The lower fingers of an operator's hand rest on the front of a pistol grip for hours, and bare painted nylon gets slippery. Give them a soft cover there.

The handle's section is 38 mm front to back and 30 mm wide, with corners of 11.5 mm radius. In the covered area it is cut back by 1 mm, to 36 x 28 with 10.5 mm corners. Measured up the handle's axis from 2 mm below its foot, the cover may lie between 39.7 and 77.3 mm. It may run round both sides to 4 mm ahead of the section's middle.

The handle splits along its middle plane, under the cover, and technicians must be able to open it and use the same cover again. Expect sweat and skin grease. 250 a year, without tooling.

Sweat and skin grease call for nitrile rubber. A moulded cover would need a tool, so I cut a flat blank by laser from 1.5 mm sheet and wrap it round the handle. At a corner of 10.5 mm inner radius its outer skin stretches by only 0.75/11.25, about 7 %, so it lies down without being moulded to shape.

With 1 mm sunk, the strap stands 0.5 mm proud: the fingers feel rubber, while its edges are shielded from being rolled up. It is 37 mm high and ends 4.3 mm ahead of the section's middle, which leaves about 0.3 mm to the edge of its area. The corners are rounded to 4.5 mm, because a sharp corner is the first to lift. Peelable tape holds it, so it comes off whole when the handle has to be opened.

The part in build123d (millimetres):

```python
"""Front strap."""

from build123d import *

BODY_Z = 118
GRIP_HALF_L, GRIP_HALF_W, GRIP_R = 19, 15, 11.5
STRAP_T, STRAP_SUNK, STRAP_EDGE, STRAP_CORNER = 1.5, 1, 4.3, 4.5
FRONT_STRAP = (40, 77)
s = -1
ends = FRONT_STRAP
thickness = STRAP_T
grow = 0

inner = (GRIP_HALF_L - STRAP_SUNK, GRIP_HALF_W - STRAP_SUNK, GRIP_R - STRAP_SUNK)
with BuildPart() as strap:
    with BuildSketch():
        RectangleRounded(2 * (inner[0] + thickness), 2 * (inner[1] + thickness), inner[2] + thickness)
        RectangleRounded(2 * inner[0], 2 * inner[1], inner[2], mode=Mode.SUBTRACT)
    extrude(amount=BODY_Z)
    with BuildSketch(Plane.XZ):
        with Locations((s * (STRAP_EDGE + GRIP_HALF_L), sum(ends) / 2)):
            RectangleRounded(2 * (GRIP_HALF_L + grow), ends[1] - ends[0] + 2 * grow, STRAP_CORNER + grow)
    extrude(amount=2 * GRIP_HALF_W, both=True, mode=Mode.INTERSECT)

result = strap.part
```
